In a pool cleaner, water must be lifted through a short upright duct: at least 10 m³/h against 0.03 bar, at 2,800 rpm and no more than 0.15 N m. The motor's shaft points up and turns anticlockwise seen from above. Its tip is the datum: the shaft is 8 mm across, with a flat 3 mm from the axis over the last 12 mm, and an M4 thread 10 mm deep in its end. The duct's bore is 63.9 mm across from 3 mm below the tip, narrows to 63.6 mm at 10 mm above it, and flares out further down. Guard bars cross it from 9 mm above the tip, and a seal housing ends 20 mm below. Fine grit passes through. 60,000 a year.

Much flow at little pressure calls for an axial wheel. It is 62 mm across, which leaves 0.9 mm to the duct: small enough to limit the leak, and wide enough for fine grit.

Three cambered blades flatten from about 16 degrees at 19 mm radius to 8 near the tip, because the tip meets the water faster. They don't overlap seen from above, so a two-part mould with a stepped parting releases them without slides. Glass-filled PP keeps the thin blades, 1.6 mm in the middle and 0.8 at the edges, stiff in water.

The hub has a bore with a flat that takes the torque, and one M4 screw from above holds it down, with its head sunk into the hub. A ring-shaped hollow from below keeps the hub's walls between 2 and 3.6 mm. Flow and torque are still to be tested.

The part in CadQuery (millimetres):

```python
"""Impeller. Lifts the water when it turns anticlockwise, seen from above; z = 0 is the underside of its hub."""

from math import hypot, radians, tan
import cadquery as cq

DRAFT = 0.6
SHUT_OFF = 4  # an edge on which the mould's halves shut leans by this
LEAN = tan(radians(SHUT_OFF))
SHAFT_D = 8
SHAFT_FLAT = 3
IMPELLER_D = 62
BLADES = 3


def cone(d, z0, z1, draft=DRAFT):
    """A round boss or core, d across at z0, that narrows toward z1."""
    end_r = d / 2 - abs(z1 - z0) * tan(radians(draft))
    (low, low_r), (high, high_r) = sorted([(z0, d / 2), (z1, end_r)])
    return cq.Workplane(obj=cq.Solid.makeCone(low_r, high_r, high - low, cq.Vector(0, 0, low)))


def rod(d, z0, z1):
    return cq.Workplane("XY", origin=(0, 0, z0)).circle(d / 2).extrude(z1 - z0)


def lead_in(d, z, way):
    """What chamfers the mouth of a bore that runs that way from z."""
    return cone(d + 1.2, z, z + way, 45)


def turned(*profile):
    """A solid of revolution about z from (radius, z) corners."""
    return cq.Workplane("XZ").polyline(profile).close().revolve(360, (0, 0, 0), (0, 1, 0))


def d_bore(deep, play=0.04):
    """The bore for a motor's shaft, with its flat; it opens toward its mouth at z = 0."""
    flat = (
        cq.Workplane(cq.Plane((SHAFT_FLAT + play / 2 + 3, 0, deep), (1, 0, 0), (0, 0, -1)))
        .rect(6, 12)
        .extrude(deep, taper=DRAFT)
    )
    return cone(SHAFT_D + play, deep, 0, draft=-DRAFT).cut(flat).union(lead_in(SHAFT_D + 0.2, 0, 1))


BLADE = [(6, 7, 4.6, 1), (19, 14, 3.9, 1.3), (32, 14, 1.9, 0.7)]  # radius, half chord, half rise and camber of a blade's sections
BLADE_Z, BLADE_T, BLADE_EDGE = 12, 1.6, 0.8


def under_blade():
    sections = []
    for r, chord, rise, camber in BLADE:
        low, high = BLADE_Z - rise, BLADE_Z + rise
        points = [
            (r, -chord - (high + 1) * LEAN, -1),
            (r, chord + (low + 1) * LEAN, -1),
            (r, chord, low),
            (r, 0, BLADE_Z - camber),
            (r, -chord, high),
        ]
        sections.append(cq.Wire.makePolygon([cq.Vector(*p) for p in points], close=True))
    return cq.Workplane(obj=cq.Solid.makeLoft(sections))


def blade():
    sections = []
    for r, chord, rise, camber in BLADE:
        middle, edge = (t / 2 * hypot(1, rise / chord) for t in (BLADE_T, BLADE_EDGE))
        sections.append(
            cq.Workplane("YZ", origin=(r, 0, 0))
            .moveTo(chord, BLADE_Z - rise - edge)
            .threePointArc((0, BLADE_Z - camber - middle), (-chord, BLADE_Z + rise - edge))
            .lineTo(0.1 - chord, BLADE_Z + rise + edge)
            .threePointArc((0, BLADE_Z - camber + middle), (chord - 0.1, BLADE_Z - rise + edge))
            .close()
            .val()
        )
    return (
        cq.Workplane(obj=cq.Solid.makeLoft(sections))
        .intersect(rod(IMPELLER_D, 0, 20))
        .cut(rod(19, 0, 20))
    )


vane = blade()
root = cone(22.1, 0, 19, draft=-1.5).intersect(under_blade())  # under a blade the hub's draft runs the other way

impeller = turned((0, 0), (11, 0), (10.5, 19), (8.4, 19), (8.2, 14.5), (0, 14.5))
for i in range(BLADES):
    for part in (vane, root):
        impeller = impeller.union(part.rotate((0, 0, 0), (0, 0, 1), i * 360 / BLADES))

coring = cone(17.6, 0, 12, draft=1.5).cut(cone(13.2, 12, 0, draft=1.5))

result = impeller.cut(coring).cut(d_bore(12)).cut(rod(4.4, 0, 19))
```
